Two power transistors on a converter's board lose 8 W each, and this part passes that heat to a forced air stream. Datum (mm): on the board's top, midway between the transistors; x along their row and the airflow, y from their lead row towards this part, z up.
- Transistors: insulating pads end at y=2.9. Their M3 x 12 screws lie at x=±9.5, z=19.3, and reach to y=8.8.
- Board: 1.6 thick, with 3.2 holes at x=±14, y=8.15 for M3 x 6 screws from below. Solder joints at the leads need free space under the mounting face.
- A neighbouring sink at the same potential begins at y=17.9.
- The lid's insulation is at z=32.5.
- 20,000 a year.

The air runs along the transistor row, so the fins do too, and one constant section serves: extruded 6063-T6, sawn to 38 mm, drilled and tapped.

The transistors sit on a 4.5 mm plate. Nine fins, 1 mm thick at 3.1 pitch, reach to y = 16.9, 1 short of the neighbour. Seven are 9.5 long and two, beside the foot, 5.5. Their flanks add up to 155 mm, or 59 cm² over the length.

At screw height the pitch opens to 4.4. The screws come 1.4 through the plate, and the 3.4 mm lane lets them pass between the fins.

A foot 6.5 wide stands on the board and takes two blind M3 threads. The screws enter them by 4.4, and the foot is 8.3 high, so the drill doesn't break through. The plate itself stops 3.5 above the board, clear of the leads' solder. The top lies at z = 31.3, 1.2 under the insulation.

The model, in FreeCAD:

```python
"""Bridge sink."""

import math
import FreeCAD as App
import Part
from FreeCAD import Vector

M3 = 3
M3_CORE = 2.5
DEVICE_BACK = 2.4
DEVICE_SCREW_Z = 19.3
DEVICE_PITCH = 19
PAD_T = 0.5
BRIDGE_SEATS = 2
SINK_BASE, SINK_DEPTH, SINK_LIFT, FOOT_BACK, FOOT_W, FOOT_END = 4.5, 14, 3.5, 2, 6.5, 5
FIN_T, FIN_PITCH, FINS_BELOW, FINS_ABOVE, SCREW_LANE = 1, 3.1, 5, 4, 4.4
TAP_DEPTH, DRILL_DEPTH, DRILL_ANGLE = 5.8, 6.7, 118
SINK_FACE = DEVICE_BACK + PAD_T


def seats(count):
    """Where devices stand along a heat sink."""
    return [(i - (count - 1) / 2) * DEVICE_PITCH for i in range(count)]


def feet(count):
    """Where a finned sink is screwed to the board."""
    return [(side * (count * DEVICE_PITCH / 2 - FOOT_END), SINK_FACE + FOOT_BACK + FOOT_W / 2) for side in (-1, 1)]


def rounded(corners):
    """A face from square (u, v, radius) corners."""
    points = [Vector(0, u, v) for u, v, r in corners]
    arcs = []
    for i, (u, v, r) in enumerate(corners):
        point = points[i]
        back = (points[i - 1] - point).normalize()
        ahead = (points[(i + 1) % len(points)] - point).normalize()
        middle = point + (back + ahead) * (r * (1 - math.sqrt(0.5)))
        arcs.append((point + back * r, middle, point + ahead * r))
    edges = []
    for i, (start, middle, end) in enumerate(arcs):
        edges.append(Part.LineSegment(arcs[i - 1][2], start).toShape())
        edges.append(Part.Arc(start, middle, end).toShape())
    return Part.Face(Part.Wire(edges))


def blind_thread():
    """A tapped hole going up from the origin, with its drill point."""
    point = M3_CORE / 2 / math.tan(math.radians(DRILL_ANGLE / 2))
    thread = Part.makeCylinder(M3 / 2, TAP_DEPTH)
    drill = Part.makeCylinder(M3_CORE / 2, DRILL_DEPTH - TAP_DEPTH, Vector(0, 0, TAP_DEPTH))
    cone = Part.makeCone(M3_CORE / 2, 0, point, Vector(0, 0, DRILL_DEPTH))
    return thread.fuse(drill).fuse(cone)


def fins(root, tip, heights):
    """Corners of a row of fins, from the lowest up."""
    return [corner for z in heights for corner in
            ((root, z - FIN_T / 2, 0.8), (tip, z - FIN_T / 2, 0.4), (tip, z + FIN_T / 2, 0.4), (root, z + FIN_T / 2, 0.8))]


def finned_section():
    heights = sorted(DEVICE_SCREW_Z + side * (SCREW_LANE / 2 + i * FIN_PITCH) for side, count in ((-1, FINS_BELOW), (1, FINS_ABOVE)) for i in range(count))
    foot, tip = SINK_FACE + FOOT_BACK, SINK_FACE + SINK_DEPTH
    low, high = fins(foot + FOOT_W, tip, heights[:2]), fins(SINK_FACE + SINK_BASE, tip, heights[2:])
    return [(SINK_FACE, SINK_LIFT, 0.5), (foot, SINK_LIFT, 0.5), (foot, 0, 0.5), (foot + FOOT_W, 0, 0.5), *low[:-1],
            (SINK_FACE + SINK_BASE, low[-1][1], 0.8), *high[:-1], (SINK_FACE, high[-1][1], 0.5)]


count = BRIDGE_SEATS

sink = rounded(finned_section()).extrude(Vector(count * DEVICE_PITCH, 0, 0))
sink.translate(Vector(-count * DEVICE_PITCH / 2, 0, 0))
for x in seats(count):
    sink = sink.cut(Part.makeCylinder(M3 / 2, SINK_BASE + 1, Vector(x, SINK_FACE, DEVICE_SCREW_Z), Vector(0, 1, 0)))
for x, y in feet(count):
    sink = sink.cut(blind_thread().translated(Vector(x, y, 0)))

result = sink
Part.show(result)
```
